Design the block that carries a position switch on an actuator's rear tube; each actuator has two, so 40,000 a year. Datum: tube axis, and z rearward from the actuator body's rear face.

A flange ends at z=5.5. From there the tube runs to z=22.4, its radius falling from 12.0 to 11.8 mm. A ring slot follows to z=26.0, then an end cover of 11.8 mm radius, which steps out to 12.4 mm from z=28.6 to 31.

In the slot, at z=24.2, a sliding nut with its outer face at 10.3 mm radius and 3.1 mm of M3 thread takes an M3x8 screw, head 5.6x2.4. Tightening it must lock the block at any angle by pinching tube and end cover. The customer's switch has a lug held by an M3x5 screw at z=10, and is taken off and refitted in service.

Keep within 22 mm of the axis and end by z=34. 5 to 60 °C, indoors.

The clamp works only if the block bears on both sides of the slot. Its underside is therefore a saddle across tube and end cover, 11.8 mm in radius at the slot, with a step that clears the end cover's wider band by 0.2 mm.

It is injection-moulded in PBT-GF30, as a bar from z=5.8 to 31. It is 10 mm wide at its widest line, where the mould parts, and narrows toward the tube.

- The clamping screw's head sits in a 6 mm counterbore at 15.3 mm radius, on 3.5 mm of resin. An 8 mm screw then reaches 3 mm into the nut, and its head stays below the block's 19.5 mm back.
- The switch lug rests on a step at 17.8 mm radius, up to z=14.
- Under the lug's screw, a 4 mm hole takes a threaded insert, because the screw is undone in service.
- A slot 3.4 mm wide in the underside cores out the thick middle.

CAD program (build123d, mm):

```python
"""Switch block. It lies on the tube, outward along +x; z counts from the actuator body's rear face."""

import math
from build123d import *

mould_draft = 0.6
m3_clear = 3.3
insert_d = 4
insert_hole = 4.5
flange_t = 5.5
tube_d = 24
tube_len = 22.4
slot_w = 3.6
cap_d, band_from, unit_len = 24.8, 28.6, 31
block_w, block_foot, block_waist, block_r, block_gap = 10, 6, 16.5, 19.5, 0.3
step_x, step_to, switch_screw_z, counterbore_d = 17.8, 14, 10, 6
counterbore_x, block_core_w, block_core_from, block_core_to = 15.3, 3.4, 13.5, 19.8
lip_r = round(tube_d / 2 - (tube_len - flange_t) * math.tan(math.radians(mould_draft)), 2)
slot_z = tube_len + slot_w / 2


def slope(angle):
    return math.tan(math.radians(angle))


def outline(points, plane=Plane.XZ):
    """A closed outline. On the default plane its points are (radius, z); a third number rounds that corner."""
    with BuildSketch(plane) as sketch:
        with BuildLine():
            Polyline(*[p[:2] for p in points], close=True)
        make_face()
        for u, v, radius in [p for p in points if len(p) == 3]:
            fillet(sketch.vertices().sort_by_distance((u, v, 0))[0], radius)
    return sketch.sketch


def slab(plane, width, height, radius=0, at=(0, 0)):
    with BuildSketch(plane) as sketch:
        with Locations(at):
            if radius:
                RectangleRounded(width, height, radius)
            else:
                Rectangle(width, height)
    return sketch.sketch


with BuildPart() as block:
    start, base = flange_t + block_gap, math.sqrt(lip_r**2 - (block_foot / 2) ** 2) - 0.5
    length, middle = unit_len - start, (0, (start + unit_len) / 2)
    rows = [(base, block_foot - 0.4), (block_waist, block_w), (block_r + 0.5, block_w - 0.15)]
    loft([slab(Plane.YZ.offset(x), width, length - 2 * abs(x - block_waist) * slope(1), at=middle) for x, width in rows], ruled=True)
    # Round back, and the saddle that bears on tube and end cover
    clear = cap_d / 2 + 0.2
    revolve(outline([(tube_d / 2 + 0.1, flange_t), (block_r, flange_t), (block_r, unit_len + 1), (clear, unit_len + 1), (clear, band_from - 0.2), (lip_r, band_from - 0.2), (lip_r, tube_len)]),
            Axis.Z, mode=Mode.INTERSECT)
    # Step for the lug of a switch
    with Locations((step_x, 0, step_to)):
        Box(block_w, 2 * block_w, step_to, align=(Align.MIN, Align.CENTER, Align.MAX), mode=Mode.SUBTRACT)
    with Locations(Plane.YZ.offset(block_r)):
        with Locations((0, switch_screw_z)):
            CounterBoreHole(m3_clear / 2, insert_d / 2, block_r - step_x + insert_hole, block_r - base)
        with Locations((0, slot_z)):
            CounterBoreHole(m3_clear / 2, counterbore_d / 2, block_r - counterbore_x, block_r - base)
    core = slab(Plane.YZ.offset(base), block_core_w, block_core_to - block_core_from, 0.8, (0, (block_core_from + block_core_to) / 2))
    extrude(core, block_waist - base, taper=1, mode=Mode.SUBTRACT)

result = block.part
```
